The mains box on our feeder is closed by a screwed cover. EN 60204-1 allows no gap of 1 mm or more in the top of such a housing, and the cover's joint runs along that edge. Please design the seal for the joint.

The box has two folded rims, along its top and bottom edges. The flat of each is 11 wide and 197 long, between the box's end plates. The cover bears hard on those end plates and so stops 2 above the rims. Three M3 screws pass through each rim on its centreline, one in the middle and one 75 to either side.

The cover comes off only for service, and the seal should come away with it undamaged. The hall is dry and heated. Two seals go into each box, which makes 400 a year.

Between cover and rim there is a gap of 2, twice what the standard allows, and it has to stay shut along 197 mm of thin sheet that is held at only three points. A soft strip does that; a hard one would lift the cover off its end plates.

I choose closed-cell EPDM foam, 3 thick. The cover presses it to 2, so a third of its height is left to follow any bow in the rim. Foam of 2 would only touch. The end plates set that height.

The strip covers the flat of the rim, 197 x 11. Its three holes are 4.5 wide, so the M3 screws don't drag on the foam, and 3.25 is left on each side of them. The sheet is self-adhesive and sticks to the cover, so the seal comes off with it. A strip this simple is cut from sheet and needs no moulding.

The part in OpenSCAD (millimetres):

```openscad
// Box seal.

$fn = 96;

eps = 0.01;

clear_m4 = 4.5;
sheet = 1.5;  // stainless sheet of the box, bent to an inside radius of one thickness
box_l = 200;
box_rim = 14;
seal_t = 3;
box_in = box_l - 2 * sheet;
seal_w = box_rim - 2 * sheet;
seal_holes = [for (k = [-1, 0, 1]) [k * 75, 0, 0]];

module drill(seats, d, depth) {
    for (seat = seats)
        translate(seat + [0, 0, -depth - eps])
            cylinder(d = d, h = depth + 2 * eps);
}

difference() {
    translate([-box_in / 2, -seal_w / 2, -seal_t])
        cube([box_in, seal_w, seal_t]);
    drill(seal_holes, clear_m4, seal_t);
}
```
